- Holds two brass charging strips on a metal hatch and keeps them apart electrically. 36 V, up to 15 A.
- Datum: the window's middle on the hatch's outer face, with z outward, in mm.
- Hatch: 3 thick, with a window of 110 × 46, corners R4.
- Strips: 134 × 22 × 3, corners R5, one above the other at 28 pitch, with outer faces at z = 10. Each has two M4 studs at 40 either side of its middle. A stud's root is 5.5 across and 1 high. Nuts and 9 mm washers go on from inside the hatch.
- A surrounding frame holds this part down. Its opening is 144.6 × 60.6, corners R8.3, widened to 152.6 × 68.6 over the 3 next to the hatch.
- Sprung dock contacts press and slide on the strips.
- Rain; 200 a year.

Everything conductive must stay off the hatch, so the insulator passes through the window instead of just lying on it. A plug of 109.4 × 45.4 mm runs 4 mm back, 1 mm past the hatch's inner face. Studs, washers and nuts then bear on nylon only.

In front, the body is 144 × 60 mm and 9 mm high. A flange of 152 × 68 × 3 mm lies under the frame's step and holds the part without screws of its own.

Each strip sits in a pocket 2 mm deep with 0.3 mm of play, so it stands 1 mm proud and the contacts touch brass first. A 5.4 mm web stays between the pockets. Under each strip there is 11 mm of nylon over the window, and 7 mm where the body rests on the hatch, to take the contacts' push.

The stud holes are 4.5 mm, with seats 6 mm wide and 1.5 mm deep for the stud roots, so the strips lie flat. PA12 insulates, and powder printing makes plug, flange and pockets in one piece without a mould.

CAD program (FreeCAD, mm):

```python
"""Dock insulator."""

import FreeCAD as App
import Part
from FreeCAD import Vector

HATCH_T = 3
DOCK_T = 10
INSULATOR_W, INSULATOR_H, STRIP_L, STRIP_W, STRIP_T, STRIP_PITCH = 144, 60, 134, 22, 3, 28
STRIP_STUDS, STUD_SEAT = [(-40, 0), (40, 0)], (6, 1.5)  # the seat takes a weld stud's flange
DOCK_WINDOW = (110, 46)
CLEAR = {2.5: 2.9, 3: 3.4, 4: 4.5, 5: 5.5, 6: 6.6, 8: 9}
DOWN = Vector(0, 0, -1)


def oblong(width, height, r, low, high, u=0, v=0):
    """A rectangular block with round corners about (u, v), between two heights."""
    box = Part.makeBox(width, height, high - low, Vector(u - width / 2, v - height / 2, low))
    corners = [e for e in box.Edges if abs(e.Vertexes[0].Z - e.Vertexes[1].Z) > 1e-6]
    return box.makeFillet(r, corners)


def bore(shape, places, d, depth):
    """Cuts round holes that run down from their places."""
    return shape.cut([Part.makeCylinder(d / 2, depth, place, DOWN) for place in places])


insulator = oblong(INSULATOR_W, INSULATOR_H, 8, 0, DOCK_T - 1)
insulator = insulator.fuse(oblong(INSULATOR_W + 8, INSULATOR_H + 8, 6, 0, 3))
insulator = insulator.fuse(oblong(DOCK_WINDOW[0] - 0.6, DOCK_WINDOW[1] - 0.6, 4, -HATCH_T - 1, 0))  # keeps studs and nuts off the hatch
insulator = insulator.removeSplitter()
for s in (-1, 1):
    insulator = insulator.cut(oblong(STRIP_L + 0.6, STRIP_W + 0.6, 5.3, DOCK_T - STRIP_T, DOCK_T, 0, s * STRIP_PITCH / 2))
    studs = [Vector(u, v + s * STRIP_PITCH / 2, DOCK_T - STRIP_T) for u, v in STRIP_STUDS]
    insulator = bore(insulator, studs, CLEAR[4], 2 * DOCK_T)
    insulator = bore(insulator, studs, *STUD_SEAT)

result = insulator.removeSplitter()
Part.show(result)
```
